In a servo motor the front winding head stands close to the bare metal wall of an earthed housing, and this piece insulates the two from each other. Measured forward from the stator stack's front face, the head ends at 20 mm and its insulating strips at 21 mm; a shield's spigot closes the bore at 23 mm. The head reaches a radius of about 37.5 mm, though near the stack it is slimmer and stays more than 5 mm off the wall. The housing's bore is 81 mm there. The winding is fed from a 560 V link and may reach 130 °C. The piece goes in from the front once the stator is seated, and nothing loads it afterwards. 400 a year.

About 3 mm of air separates head and housing. A film on the wall adds solid insulation and takes almost none of that space. The strip is 0.25 mm PET, laser-cut about 253 mm long and rolled hot to the bore. A moulded ring would need a tool for 400 pieces a year.

It is 17 mm wide and lies from 4.5 to 21.5 mm ahead of the stack. That covers the head where it is widest and goes 1.5 mm past its end, yet stops 1.5 mm short of the shield's spigot. Closer to the stack the distance to the wall is large enough without film.

The ends leave a gap of 0.6 mm, so the strip can lie flat against the bore without overlapping. A thin line of glue holds it.

The part in CadQuery (millimetres):

```python
"""Front insulator: origin on the bore's axis, in the end 21.5 mm ahead of the stack; z points toward the stack."""

import cadquery as cq

GLUE_LINE = 0.03
FRONT_SEAT_D = 81
LINER_T = 0.25
INSULATOR_W = 17
INSULATOR_GAP = 0.6
bore = FRONT_SEAT_D

strip = (
    cq.Workplane("XY")
    .circle(bore / 2 - GLUE_LINE)
    .circle(bore / 2 - GLUE_LINE - LINER_T)
    .extrude(INSULATOR_W)
)
gap = (
    cq.Workplane("XY")
    .center(0, -bore / 2)
    .rect(INSULATOR_GAP, 2)
    .extrude(INSULATOR_W)
)

result = strip.cut(gap)
```
